We need a grip surface for the moving finger of a split hook that picks up cups, cutlery and wet or greasy things.

The finger is cast aluminium. Its middle line is a smooth curve through these points (x, y, z in mm): (31, -11.5, -4), (45, -12.2, -3.7), (59, -12.5, -1.7), (76, -12.4, 2.1), (89, -12, 4.9), (98.7, -11.6, 3.6), (105, -11.5, -2.2), (107.5, -11.4, -13.7), (107, -11.3, -25.5), (104.5, -11.3, -36.5), (103.5, -11.3, -40).

Across that line the finger is 8 mm wide and 10 mm deep near its root, and 7.6 mm round near the tip. The other finger lies toward +y, and its grip meets yours at y = -6.5 near the tips. Rubber bands shut the two with about 15 N. The first 20 mm of the finger, measured along the line, must stay bare. Plan on 200 a year.

Wet and greasy things call for a rubber that grips and resists oil, so I use nitrile. The finger curves in two planes, and a flat strip would wrinkle on it. The lining is therefore pressed and cured to shape, then bonded on.

Near the tip the finger's face is at y = -7.5, so a 1 mm lining just meets its partner at -6.5. The grip face is flat over 3.6 mm, which gives thin things a line to lie on. From there the lining reaches round the finger, 72 degrees to each side, and thins to 0.5 mm at its lips. This adds bonding area and keeps the edges away from the grip, where they would be peeled.

It starts 20 mm along the finger and stops 2.5 mm before the end, about 94 mm in all. Its inside is the finger's own surface.

CAD program (CadQuery, mm):

```python
"""Moving lining. It is drawn in the brief's axes, here called the canted frame; the finished solid is then turned -17 degrees about x."""

from math import cos, pi, radians, sin, sqrt
import cadquery as cq

CANT = 17
FINGER_TIP = [(107, -25.5), (104.5, -36.5), (103.5, -40)]  # x, z in the canted plane, where the fingers lie side by side
FINGER_R, FINGER_TIP_R, FINGER_FLARE, GRIP_Y = 4, 3.8, 2.5, -6.5
FINGER_OVAL, OVAL_FADES = 1, (45, 90)  # cast, it is 8 wide and 10 deep toward the root
LINING_T, LINING_LIP, LINING_FLAT, LINING_WRAP = 1, 0.5, 1.8, 72
FINGER_Y = FINGER_TIP_R + LINING_T
FINGER_PATH = [(31, -11.5, -4), (45, -12.2, -3.7), (59, -12.5, -1.7), (76, -12.4, 2.1), (89, -12, 4.9), (98.7, -11.6, 3.6), (105, -11.5, -2.2), (107.5, -11.4, -13.7)]
LINING_FROM = 20


def steps(first, last, count):
    return [first + (last - first) * k / count for k in range(count + 1)]


def finger_path():
    """The finger's middle line, in the canted frame."""
    points = [cq.Vector(*p) for p in FINGER_PATH] + [cq.Vector(x, GRIP_Y - FINGER_Y, z) for x, z in FINGER_TIP]
    return cq.Edge.makeSpline(points, tangents=[cq.Vector(1, 0, 0), (points[-1] - points[-2]).normalized()])


path = finger_path()
length = path.Length()


def finger_plane(s):
    """Across the finger, s from its root; x points at the other finger."""
    way = path.tangentAt(s / length)
    return cq.Plane(origin=path.positionAt(s / length), xDir=cq.Vector(0, 1, 0) - way * way.y, normal=way)


def finger_radius(s):
    left = length - s
    flare = FINGER_FLARE / (1 + (s / 3) ** 4)
    tip = sqrt(1 - (1 - min(left / 4.5 + 0.04, 1)) ** 2)
    return (FINGER_TIP_R + (FINGER_R - FINGER_TIP_R) * min(max((left - 30) / 40, 0), 1) + flare) * tip


def finger_oval(s):
    """How much further the finger reaches up and down than sideways."""
    t = min(max((length - s - OVAL_FADES[0]) / (OVAL_FADES[1] - OVAL_FADES[0]), 0), 1)
    return FINGER_OVAL * t * t * (3 - 2 * t)


def finger_section(s):
    r = finger_radius(s)
    stretch = cq.Matrix([[r, 0, 0, 0], [0, r + finger_oval(s), 0, 0], [0, 0, 1, 0]])
    circle = cq.Wire.makeCircle(1, cq.Vector(0, 0, 0), cq.Vector(0, 0, 1))
    return circle.transformGeometry(stretch).moved(cq.Location(finger_plane(s)))


def finger_rod():
    places = [length * (1 - cos(t)) / 2 for t in steps(0.12, pi - 0.04, 44)]
    return cq.Solid.makeLoft([finger_section(s) for s in places])


def lining_section(s):
    r = max(finger_radius(s), FINGER_TIP_R)
    x = (r + LINING_LIP) * cos(radians(LINING_WRAP))
    y = (r + finger_oval(s) + LINING_LIP) * sin(radians(LINING_WRAP))
    section = (
        cq.Workplane("XY")
        .moveTo(x, -y)
        .lineTo(x, y)
        .spline([(r + LINING_T, LINING_FLAT)], tangents=[(1, -0.15), (0, -1)], includeCurrent=True)
        .lineTo(r + LINING_T, -LINING_FLAT)
        .spline([(x, -y)], tangents=[(0, -1), (-1, -0.15)], includeCurrent=True)
        .wire()
    )
    return section.val().moved(cq.Location(finger_plane(s)))


def lining_form():
    """The lining before the finger is taken out of it."""
    return cq.Solid.makeLoft([lining_section(s) for s in steps(LINING_FROM, length - 2.5, 30)])


result = (
    cq.Workplane(obj=lining_form())
    .cut(cq.Workplane(obj=finger_rod()))
    .rotate((0, 0, 0), (1, 0, 0), -CANT)
)
```
